- A closed recess behind each grip opening of a 121 kg battery cabinet. Fingers or a hoist's hook reach in, while water and dust stay out (IP65).
- Datum: the middle of the opening, on the inner face of the 1.5 mm side sheet.
- Opening: 130 wide, 38 high, lower corners R15, upper corners R2.
- Grip bar: 8 mm thick and 131.6 long, level, lying against the sheet's inner face. Its underside is 18.5 above the datum. Its ends are held by this part as well as by the sheet.
- Hand and hook have to get round the bar: leave at least 15 mm behind and above it.
- Room: 35 mm inward, where the cell stacks pass during assembly, and 56 mm upward to the fuse hatch's frame.
- Hoisting puts 594 N on each bar.
- The left and right sides take the same piece: 20,000 a year.

Water that runs into the grip must find no seam inside it, so the cup is drawn in one piece from 1.2 mm DC01: blanked, drawn, restruck and trimmed. It has no flange. Its rim stands square on the side sheet and is welded all round.

Inside it is 132 mm wide, 1 mm more than the opening on each side, and the 131.6 mm bar just fits between its end walls, where it can be welded. The lower corners are R16, so they follow the opening's R15 at the same 1 mm.

The cup is higher than the opening. It measures 64 mm inside and goes on 25 mm above the opening's upper edge. That leaves 17.5 mm over the bar for fingertips or the hook's point. The depth is 25 mm, of which the bar takes 8, so 17 mm is left behind it. With its wall the cup reaches 26.2 mm inward, well clear of the passing stacks.

The model, in FreeCAD:

```python
"""Handle cup. Y is up and Z points out of the cabinet.
The origin is the middle of the cup's rim, 12 mm above the middle of the opening."""

import FreeCAD as App
import Part
from FreeCAD import Vector

CUP_SHEET = 1.2
CUP_R = 3
HANDLE_W = 130
HANDLE_H = 38
HANDLE_DEPTH = 25
HANDLE_R = 15
HANDLE_HOOK = 24
HANDLE_CUP = (HANDLE_W + 2, HANDLE_H + 2 + HANDLE_HOOK, HANDLE_R - 3, HANDLE_R + 1, HANDLE_DEPTH)


def two_radii(width, height, upper, lower):
    """A rectangle whose upper and lower corners differ."""
    x, y = width / 2, height / 2
    up = Vector(0, 0, 1)
    return Part.Face(Part.Wire([
        Part.makeLine(Vector(-x + lower, -y, 0), Vector(x - lower, -y, 0)),
        Part.makeCircle(lower, Vector(x - lower, -y + lower, 0), up, 270, 360),
        Part.makeLine(Vector(x, -y + lower, 0), Vector(x, y - upper, 0)),
        Part.makeCircle(upper, Vector(x - upper, y - upper, 0), up, 0, 90),
        Part.makeLine(Vector(x - upper, y, 0), Vector(-x + upper, y, 0)),
        Part.makeCircle(upper, Vector(-x + upper, y - upper, 0), up, 90, 180),
        Part.makeLine(Vector(-x, y - upper, 0), Vector(-x, -y + lower, 0)),
        Part.makeCircle(lower, Vector(-x + lower, -y + lower, 0), up, 180, 270),
    ]))


def cup_body(width, height, upper, lower, depth, grow):
    profile = two_radii(width + 2 * grow, height + 2 * grow, upper + grow, lower + grow)
    body = profile.extrude(Vector(0, 0, -(depth + grow)))
    bottom = [e for e in body.Edges if e.CenterOfMass.z < -(depth + grow) + 0.01]
    return body.makeFillet(CUP_R + grow, bottom)


def cup(*sizes):
    """A drawn cup by its inside sizes, with its rim on z = 0."""
    return cup_body(*sizes, CUP_SHEET).cut(cup_body(*sizes, 0))


result = cup(*HANDLE_CUP)
Part.show(result)
```
